At the front of a crawler's track frame an idler wheel slides to tension the track. Two of these parts, one on each side of the idler's hub, keep the hub square while it slides and is clamped.

Datum: idler axis, in working position.
- Hub: 62 across and 22 wide in the middle, with a 56 spigot on each side.
- Frame plates: inner faces 32 apart, centred on the hub.
- Tension block: 40 long, 22 wide, 66 high, centred 100 behind the axis, fixed to the frame by two M10 bolts 21 above and below centre.
- Travel of the idler: 25 back, 8 forward.
- A lock nut behind the block, from 120 back, must stay reachable in working position.
- The track's drive bars pass 61 from the axis.
- Track pull, up to 4.8 kN, goes through a separate screw from hub to block.

Slurry and grit. 400 a year.

Hub and block are both 22 wide and the frame leaves 32, so a plate 5 thick on each side fills the gap. When the M10 bolts are tightened, frame, plates and block clamp as one stack.

A 56.2 hole takes the hub's spigot, and the 62 shoulder bears on the plate's face and keeps the hub square. Round the hole the plate has a radius of 38, which leaves a 9.9 ring and 23 to the drive bars.

Two slots, 11 wide with end centres 75 and 108 behind the axis, give the M10 bolts the full 33 of travel. The tail is 66 high like the block, with 6.5 of metal outside the slots. It stops at 120, level with the block's rear face, so the lock nut is free.

It is a flat profile, laser cut from S235 and zinc plated.

The model, in build123d:

```python
"""Idler plate."""

from functools import cache
from math import acos, sin, tan
from build123d import *

SIDES = (-1, 1)  # below, above
CLEAR = {3: 3.4, 4: 4.5, 5: 5.5, 6: 6.6, 8: 9, 10: 11, 12: 13.5}  # ISO 273 medium
IDLER = (420, 200)
FRAME_T = 5
FRAME_GAP = 32
FRAME_R = 38
FRAME_HUMP = 33
BOSS_SPIGOT = 56
IDLER_TRAVEL = (25, 8)  # back to put the track on, forward to take up its stretch
IDLER_GAP = FRAME_GAP - 2 * FRAME_T  # between the idler plates
TENSION_X = 320
TENSION_BLOCK = (40, IDLER_GAP, 2 * FRAME_HUMP)
TENSION_BOLT = 21


def side_plane(y):
    """Sketch x and z at that y; it extrudes toward -y."""
    return Plane.XZ.offset(-y)


def rounded(*points):
    """A face through (x, y) corners; a third number rounds that corner."""
    spots, stops = [Vector(*p[:2]) for p in points], []
    for i, p in enumerate(points):
        here = spots[i]
        if len(p) < 3:
            stops.append([here])
            continue
        a, b = (spots[i - 1] - here).normalized(), (spots[(i + 1) % len(spots)] - here).normalized()
        half = acos(a.dot(b)) / 2
        stops.append([here + a * (p[2] / tan(half)), here + (a + b).normalized() * (p[2] / sin(half) - p[2]), here + b * (p[2] / tan(half))])
    edges = []
    for stop, following in zip(stops, stops[1:] + stops[:1]):
        if len(stop) == 3:
            edges.append(Edge.make_three_point_arc(*stop))
        if (following[0] - stop[-1]).length > 1e-6:
            edges.append(Edge.make_line(stop[-1], following[0]))
    face = Face(Wire(edges))
    return face if face.normal_at().Z > 0 else -face


def circles(spots, d):
    """Holes in the open sketch."""
    with Locations(*spots):
        Circle(d / 2, mode=Mode.SUBTRACT)


@cache
def make_idler_plate():  # a pair holds the idler's boss square, and the tie bolts clamp them to the tension block
    (back, forward), x = IDLER_TRAVEL, TENSION_X - IDLER[0]
    with BuildPart() as plate:
        with BuildSketch(side_plane(0)):
            add(rounded((0, -FRAME_HUMP), (0, FRAME_HUMP), (x - TENSION_BLOCK[0] / 2, FRAME_HUMP, 6), (x - TENSION_BLOCK[0] / 2, -FRAME_HUMP, 6)))
            Circle(FRAME_R)
            circles([(0, 0)], BOSS_SPIGOT + 0.2)
            with Locations(*[(x + (back - forward) / 2, e * TENSION_BOLT) for e in SIDES]):
                SlotCenterToCenter(back + forward, CLEAR[10], mode=Mode.SUBTRACT)
        extrude(amount=FRAME_T / 2, both=True)
    return plate.part


result = make_idler_plate()
```
